A 25 mm steel rod (24.97 mm actual) slides out of a pneumatic cylinder at up to 500 mm/s, and this part keeps the air in and dirt out. Its seat is a 33 mm bore, 10 mm deep, open to the outside. A groove 35 mm in diameter runs from 4 to 7 mm above the seat's floor, and the rod passes the floor through a 26 mm hole.

Air at up to 12 bar comes from the floor side, at -20 to +80 °C. The part must go in from outside by hand and stay there without a cover. 20,000 a year.

Sealing, wiping and holding can all be done by one flexible ring, so I mould it in TPU. Two lips face the pressure. The inner one is 24.2 mm across when free and squeezes the rod by about 0.4 mm per side; the outer one is 33.6 mm and seals the 33 mm seat. Air entering between them presses both harder.

A 34.6 mm bead snaps into the groove. It has work to do: 12 bar on the ring between rod and seat pushes outward with 1.2 × 366 = 440 N. The bead's outer side is flat, so it catches on the groove's wall.

At the open end a 24.6 mm wiper lip stands 0.6 mm out of the seat, where it can shed dirt. Mould parting and gate lie on the bead, away from every lip.

The model, in CadQuery:

```python
"""Rod seal. Pressure lips inside, a retaining bead, a wiper lip outside."""

import cadquery as cq

# A half section to revolve about Z. A point is (radius, z).
ROD_SEAL = ((12.1, 0.9), (12.4, 0.4), (13.3, 0.4), (14.2, 3.4), (15, 3.4), (15.7, 0), (16.5, 0), (16.8, 0.7), (16.6, 4.2), (17.3, 5.8),
            (17.3, 7), (16.5, 7), (16.5, 9.6), (13.8, 9.6), (12.9, 10.6), (12.3, 10.6), (12.6, 8.6), (12.6, 4))  # lips and bead behind its face

seal = cq.Workplane("XZ").polyline(ROD_SEAL).close().revolve(360, (0, 0), (0, 1))

result = seal
```
